Close one end of an air valve's bore. The bore is 35 mm across. Inside it, a plastic bumper presses its flat back, 34.5 mm across, against your part; take that back as zero and measure outward. The bumper has a moulding mark in the middle of its back that must not carry load. A standard bore circlip has its inner face at 6.3 mm and leaves a round opening 26 mm across. Seal with a 31.5 x 2 mm O-ring from our stock. Air at 7 bar pushes the part against the circlip with 670 N. Beyond the circlip there is 60 mm of free room, and a fitter must be able to pull the part out with pliers. The valve has two ends, which makes 8,000 a year. We mould sections up to about 6 mm.

Only air touches this part and 670 N is a light load, so I mould it in HDPE. The disc is 6.3 mm deep and fills the room between bumper and circlip. Its inner 2.7 mm is reduced to 31.7 mm diameter for the O-ring. The gap to the bore is 1.65 mm, so the 2 mm cord is squeezed by 17 %. The bumper's back closes the groove, and no undercut is needed in the mould.

A shallow hollow, 1.6 mm deep, keeps the disc off the mark in the bumper's middle. On the outside a stem about 15 mm thick passes through the circlip and stands 17.7 mm out. Two flats, 10 mm apart, give the pliers a grip. The stem is hollow, which keeps its wall near 4 mm, and 2 mm at the flats. The gate is in a small recess on the stem's end, away from the seal.

The model, in CadQuery:

```python
"""End cap. z runs outward from the middle of the valve's bore; the bumper's back is at z = CAP_SEAT."""

import cadquery as cq

DRAFT = 0.6
VALVE_BORE = 35
CAP_SEAT, CLIP_Z, STEM_Z = 59.7, 66, 83.7

r, stem = VALVE_BORE / 2, STEM_Z - CLIP_Z

# Stem with two flats
cap = (
    cq.Workplane("XZ", origin=(0, 0, CLIP_Z))
    .polyline([(0, 0), (7.4, 0), (7.1, stem), (0, stem)])
    .close()
    .revolve(360, (0, 0), (0, 1))
    .faces(">Z")
    .edges()
    .fillet(0.6)
)
flats = (
    cq.Workplane("XY", origin=(0, 0, STEM_Z))
    .pushPoints([(7.5, 0), (-7.5, 0)])
    .rect(5, 20)
    .extrude(3.5 - stem, taper=DRAFT)
)
cap = cap.cut(flats)

# Flange
flange = (
    cq.Workplane("XZ")
    .polyline([
        (0, CAP_SEAT),
        (r - 1.65, CAP_SEAT),
        (r - 1.65, CAP_SEAT + 2.7),
        (r - 0.1, CAP_SEAT + 2.7),
        (r - 0.15, CLIP_Z),
        (0, CLIP_Z),
    ])
    .close()
    .revolve(360, (0, 0), (0, 1))
    .faces("<Z")
    .edges()
    .fillet(0.4)
)
cap = cap.union(flange)

# Recess and blind bore from below
bore = (
    cq.Workplane("XZ")
    .polyline([
        (0, CAP_SEAT),
        (12.3, CAP_SEAT),
        (12, CAP_SEAT + 1.6),
        (3.2, CAP_SEAT + 1.6),
        (2.8, STEM_Z - 4),
        (0, STEM_Z - 4),
    ])
    .close()
    .revolve(360, (0, 0), (0, 1))
    .edges("%CIRCLE")
    .filter(lambda e: e.radius() < 4)
    .fillet(1)
)
cap = cap.cut(bore)

# Shallow dimple in the top of the stem
dimple = (
    cq.Workplane("XY", origin=(0, 0, STEM_Z))
    .circle(6.5 / 2)
    .extrude(-0.6, taper=DRAFT)
)
cap = cap.cut(dimple)

result = cap
```
